- Holds a rearward ultrasonic sensor level in the sloping rear wall of a robot's heel cover.
- Datum: the point where the sensor's axis leaves the wall's outside, 162 mm above the floor.
- Wall: 3 mm moulded plastic, leaning forward about 18 degrees toward the top. Measured along the axis, its outside lies 3.2 mm further out 14 mm below the datum, and 5.8 further in 14 mm above.
- Hole in the wall: 22 mm, drilled level.
- Sensor: 18 mm in diameter, 23.5 long, of which 1.5 stand out of the seat's front face, beam 90 degrees wide and 30 high. The beam must stay level and meet no edge.
- Light knocks, wet wiping.
- Two heels a robot, so 200 a year.

Set square to the wall, the sensor would look 18 degrees up and miss low obstacles. The seat is a sleeve with a wedge-shaped rim that takes up the slope.

The front face stands 5 mm out from the datum. At the rim's lower edge the wall comes 3.2 mm closer, which leaves about 1.6 mm of rim there and about 10.7 at the top. With the face less than about 3.4 mm out, the wall would break through the rim's lower edge. It would shade the beam only with the face less than about 0.8 mm out: at the sensor's lower edge, 9 mm below the axis, the wall is about 2.3 mm out, and the sensor stands 1.5 out of the face.

The rim is 28 across, 3 mm wider all round than the hole, so it hides the drilled edge and gives a bonding face. The sleeve is 21.7 outside, 0.15 a side for adhesive, and reaches 11 mm in, past the wall's inner face all round. The bore is 18.3, with a small chamfer at its mouth to lead the sensor in. That leaves a 1.7 mm wall.

The underside of the rim copies a curved surface, so it is sintered in PA12.

The part in CadQuery (millimetres):

```python
"""Sonar seat, drawn where it sits on the robot: y runs rearward, z up from the floor. The datum is at x = 116, y = about 333.5, z = 162."""

import math
import cadquery as cq

BOND = 0.15  # glue line
HEEL_X = 116
HEEL = tuple((z, HEEL_X - a, HEEL_X + a, y0, y1, 0.12, 0.05) for z, a, y0, y1 in (
    (10, 70, 152, 306), (50, 90, 126, 330), (140, 98, 96, 342), (186, 88, 90, 328), (246, 59, 80, 264), (318, 44, 84, 210), (362, 24, 116, 176)))
SONAR_Z = 162
SONAR_D = 18
SONAR_HOLE, SONAR_RIM, SONAR_PROUD, SONAR_SEAT_L = 22, 28, 5, 16
CASTER_Y = 232


def skin_point(rows, s, turn):
    """The point of a skin at station s (0 at the lower pole, 1 a section) and at an angle round it: a cubic B-spline over the sections."""
    def ring(k):
        size = 1 if 0 < k <= len(rows) else 0 if k in (0, len(rows) + 1) else -1
        z, x0, x1, y0, y1, flank, end = rows[min(max(k - 1, 0), len(rows) - 1)]
        c, n = math.cos(turn), math.sin(turn)
        return ((x0 + x1 + size * (x1 - x0) * c * (1 + flank * n * n)) / 2, (y0 + y1 + size * (y1 - y0) * n * (1 + end * c * c)) / 2, z)

    k, t = int(s), s % 1
    weights = ((1 - t) ** 3, 3 * t ** 3 - 6 * t * t + 4, -3 * t ** 3 + 3 * t * t + 3 * t + 1, t ** 3)
    return cq.Vector(*(sum(w * v for w, v in zip(weights, values)) / 6 for values in zip(*(ring(k + i) for i in (-1, 0, 1, 2)))))


def skin(rows, out=0.0):
    """The smooth solid of these sections, grown by out all round."""
    around, count, step, wires = 36, 3 * len(rows) + 3, 0.001, []
    for i in (0, 0.4, *range(1, count), count - 0.4, count):
        s, points = 0.12 + (len(rows) + 0.76) * i / count, []
        for j in range(around):
            turn = math.radians(95 + 360 * j / around)
            here = skin_point(rows, s, turn)
            normal = (skin_point(rows, s, turn + step) - here).cross(skin_point(rows, s + step, turn) - here).normalized()
            points.append(here + normal * out)
        if i in (0, count):
            level = sum(p.z for p in points) / around
            points = [cq.Vector(p.x, p.y, level) for p in points]
        edge = cq.Edge.makeSpline(points, periodic=True, parameters=list(range(around + 1)))
        wires.append(cq.Wire.assembleEdges([edge]))
    return cq.Solid.makeLoft(wires)


def aimed(rows, start, way):
    """The plane, x level, that stands square to a level ray where this leaves a skin."""
    start, way = cq.Vector(*start), cq.Vector(*way)
    inside = cq.Edge.makeLine(start, start + way * 200).intersect(skin(rows))
    point = max((v.Center() for v in inside.Vertices()), key=lambda p: p.dot(way))
    return cq.Plane(origin=point, xDir=cq.Vector(0, 0, 1).cross(way), normal=way)


def rod(plane, d, start, end):
    return cq.Workplane(plane).workplane(offset=start).circle(d / 2).extrude(end - start)


SONAR = aimed(HEEL, (HEEL_X, CASTER_Y, SONAR_Z), (0, 1, 0))

seat = (
    rod(SONAR, SONAR_RIM, SONAR_PROUD - SONAR_SEAT_L, SONAR_PROUD)
    .cut(cq.Workplane(obj=skin(HEEL, BOND)))
    .union(rod(SONAR, SONAR_HOLE - 2 * BOND, SONAR_PROUD - SONAR_SEAT_L, SONAR_PROUD))
    .copyWorkplane(cq.Workplane(SONAR).workplane(offset=SONAR_PROUD))
    .cskHole(SONAR_D + 2 * BOND, SONAR_D + 2 * 0.6, 90)
)

result = seat
```
